- Coolant and fine swarf fall through a gap in a vehicle's deck, onto service switches below. This part catches them and leads them past the switches.
- Datum: the inner face and upper edge of the upright switch plate, 104 mm wide and 2 mm thick.
- The plate has two 3.4 mm holes, 70 mm apart and 7 mm below its edge.
- Drips fall 9 to 13 mm behind the inner face, along the plate's whole width, from 70 to 120 mm above.
- Behind the plate the switches reach 28 mm inward. Their tops are 30 mm below the edge.
- What is caught may run off at either end, but not onto the plate or the switches.
- No load but the liquid. 200 a year.

Drips land near the plate but splash after a fall of up to 140 mm, so the gutter must cover the switches' full depth. Its floor reaches 37 mm in from the plate and ends 9 mm beyond them.

A U-shaped channel with open ends does the job. It is 140 mm long and stands 18 mm past the plate at each end, so what runs out falls clear. The back is 20 mm high and lies flat against the plate, level with its upper edge. That puts the floor about 10 mm above the switches. The inner lip is 8 mm high and keeps liquid from running off over them.

With nothing to carry, 1 mm of 5052 aluminium is enough. It stands coolant without paint and bends to a 1 mm inside radius. It is laser-cut with its two screw holes and bent twice.

The model, in CadQuery:

```python
"""Switch gutter. Lies under the deck's gap, and leads what falls in past both ends of the switch plate.

X runs along the plate, Y inward from it and Z up. The origin is on the floor under the vehicle's middle:
the plate's inner face lies at y = -211 and its upper edge at z = 266.
"""

import cadquery as cq

CLEAR = {3: 3.4, 4: 4.5, 5: 5.5, 6: 6.6, 8: 9.0, 10: 11.0}  # clearance holes
ENDS = (1, -1)
LIFT_W = 422
SERVICE = (104, 90)
SERVICE_Z = 221
GUTTER_W, GUTTER_Z, GUTTER_REACH, GUTTER_SCREW = 140, 246, 37, (35, 259)
DRIP_T = 1
DRIP_LIP = 8

GUTTER_HOLES = [(end * GUTTER_SCREW[0], GUTTER_SCREW[1]) for end in ENDS]

back, floor = -LIFT_W / 2, GUTTER_Z
lip = back + GUTTER_REACH
top = SERVICE_Z + SERVICE[1] / 2
line = [
    (back, top),
    (back, floor),
    (lip, floor),
    (lip, floor + DRIP_LIP),
    (lip - DRIP_T, floor + DRIP_LIP),
    (lip - DRIP_T, floor + DRIP_T),
    (back + DRIP_T, floor + DRIP_T),
    (back + DRIP_T, top),
]
gutter = (
    cq.Workplane("YZ")
    .polyline(line)
    .close()
    .extrude(GUTTER_W / 2, both=True)
    .edges("|X and >>Z[1]")  # inside of the bends
    .fillet(DRIP_T)
    .edges("|X and <Z")  # outside of the bends
    .fillet(2 * DRIP_T)
)
screws = (
    cq.Workplane("XZ", origin=(0, back + DRIP_T, 0))
    .pushPoints(GUTTER_HOLES)
    .circle(CLEAR[3] / 2)
    .extrude(DRIP_T)
)

result = gutter.cut(screws)
```
